A quadcopter's four arms are clamped between a deck and a lower plate, which is the part wanted here. Measure from the aircraft's centre, x across and y fore and aft.

- The arms lie on the diagonals, 20 mm wide. Two M3 bolts pass each one at 58 mm from the centre, 11 mm apart across the arm, with their heads under this plate.
- The deck above grips the arms out to 67 mm.
- Four M3 screws for the circuit boards rise through it on a 30.5 mm square.
- Four screws with 5.7 mm heads hold posts to the deck at (±11, ±29.5). They must stay within reach of a driver from below.
- A motor lifts each arm with 25 N at 181.5 mm, which is 3.1 N m at the bolts.
- Make 5,000 a year, for outdoor use in dry weather.

The plate only has to face the deck where the arms are, so its four lobes end at 67 mm as the deck's do, and each arm is gripped equally from both sides. Overall it is about 103 mm square, with a 49 mm waist. It needs neither nose nor tail, which saves sheet and weight.

The plate is routed from 2.5 mm woven carbon-epoxy sheet, with its fibres along the arms, at 45° to x and y. Phenolic laminate is cheaper and cuts cleanly to any outline, but it is not stiff enough for a frame that flies: its modulus is about 7 GPa, against some 50 GPa for woven carbon-epoxy along its fibres, so it would bend about seven times as far. Carbon-epoxy wears cutters faster, and its dust is harmful and conducts, so it is routed under extraction.

The arm bolts and board screws get 3.2 mm clearance holes. Over the post screws the holes are 6 mm: a 5.7 mm head passes with 0.15 mm all round, so a post can be changed without opening the clamp. A 12 mm window sits in the middle.

The part in CadQuery (millimetres):

```python
"""Belly plate, of woven carbon-epoxy sheet with its fibres along the arms, at 45 degrees to x and y."""

from math import cos, radians, sin, sqrt
import cadquery as cq

SIDES = (1, -1)
M3_CLEAR = 3.2
BELLY_T = 2.5
ARM_W = 20
ARM_ANGLES = (135, 225, 45, 315)  # motors 1 to 4: rear right, front right, rear left, front left
BOLT_AT, BOLT_SPREAD = 58, 11
LOBE_END, LOBE_R, WAIST_X, BAY_Y = 67, 7, 24.5, 40
STACK_PITCH = 30.5  # 30.5 mm flight stack
STANDOFF_X = 11
STANDOFF_MID_Y = 29.5
MID_STANDOFFS = [(s * STANDOFF_X, y) for y in (STANDOFF_MID_Y, -STANDOFF_MID_Y) for s in SIDES]
DRIVER_HOLE = 6  # the belly plate lets a driver through to the standoff screws
BELLY_WINDOW = 12
ARM_EDGE = ARM_W / sqrt(2)  # how far an arm's edge lies off the diagonal, along x or y


def polar(angle, along, across=0):
    """A place on the arm that points at this angle."""
    a = radians(angle)
    return along * cos(a) - across * sin(a), along * sin(a) + across * cos(a)


ARM_BOLTS = [polar(a, BOLT_AT, s * BOLT_SPREAD / 2) for a in ARM_ANGLES for s in SIDES]
STACK_SCREWS = [(s * STACK_PITCH / 2, t * STACK_PITCH / 2) for s in SIDES for t in SIDES]


def both_sides(half):
    return half + [(-x, y, r) for x, y, r in reversed(half)]


def lobes():
    """One side of the lobed centre, from front to rear."""
    rear = [(WAIST_X, WAIST_X - ARM_EDGE, 4), (*polar(45, LOBE_END, -ARM_W / 2), LOBE_R), (*polar(45, LOBE_END, ARM_W / 2), LOBE_R), (BAY_Y - ARM_EDGE, BAY_Y, 8)]
    return [(x, -y, r) for x, y, r in reversed(rear)] + rear


corners = both_sides(lobes())
plate = cq.Workplane("XY").polyline([c[:2] for c in corners]).close().extrude(BELLY_T)
for x, y, r in corners:
    plate = plate.edges(cq.selectors.NearestToPointSelector((x, y, BELLY_T / 2))).fillet(r)

plate = (
    plate.faces(">Z")
    .workplane(origin=(0, 0, 0))
    .pushPoints(ARM_BOLTS + STACK_SCREWS)
    .hole(M3_CLEAR)
    .pushPoints(MID_STANDOFFS)
    .hole(DRIVER_HOLE)
    .pushPoints([(0, 0)])
    .hole(BELLY_WINDOW)
)

result = plate
```
